Each landing leg of a small drone has one strut, leaning 25° from vertical, between a skid fitting and a socket in the body, and 100,000 are needed a year. Along the strut from the skid's axis, the fitting has a bore for a 5 mm round member with its floor at 4 mm, mouth at 15.5 and a screw at 11; the socket, also bored 5 mm, has its mouth at 61.7, floor at 72 and a screw at 65, turned 15° about the strut from the lower one. Both are 1.4 mm tapping screws entering from the inner side, they must lock the strut, and a landing pushes the skid straight up with 17 N.

Bending decides this part. Of the 17 N, 17 x sin 25° = 7.2 N acts across the strut, which makes 467 N mm at the upper screw, 65 mm away.

A 5 mm aluminium tube with a 0.6 mm wall has a net section there that sees about 72 MPa, against roughly 170 MPa yield for 6063-T6. It weighs 1.5 g. Tube is a stock form, so the work is sawing, drilling and anodising, with no tool to pay for.

The length is 68 mm, so the strut stands on both floors and a landing's push does not pass through the screws. Each screw cuts its thread in a 1.1 mm hole, 7 mm from the end, through the near wall only. The upper hole is turned 15° to match the socket.

The part in build123d (millimetres):

```python
"""Leg strut. It stands along z from its lower end at z = 0, which is 4 mm up the strut from the skid's axis; -x is the inner side."""

from build123d import *

PILOT_D = 1.1
LEG_TUBE_D = 5
STRUT_WALL = 0.6
LEG_SCREW_TURN = 15  # the top screws are turned about their struts, so that a driver passes the other leg
STRUT_LENGTH, STRUT_HOLE = 68, 7  # holes from each end


def side_pin(d, z, x0, x1):
    return Solid.make_cylinder(d / 2, abs(x1 - x0), Plane((min(x0, x1), 0, z), z_dir=(1, 0, 0)))


STRUT_HOLES = [(STRUT_HOLE, 0), (STRUT_LENGTH - STRUT_HOLE, LEG_SCREW_TURN)]
wall = STRUT_WALL
length = STRUT_LENGTH
holes = STRUT_HOLES

with BuildPart() as tube:
    with BuildSketch():
        Circle(LEG_TUBE_D / 2)
        Circle(LEG_TUBE_D / 2 - wall, mode=Mode.SUBTRACT)
    extrude(amount=length)
    add([side_pin(PILOT_D, z, -LEG_TUBE_D, 0).rotate(Axis.Z, turn) for z, turn in holes], mode=Mode.SUBTRACT)  # the screws cut their threads in these

result = tube.part
```
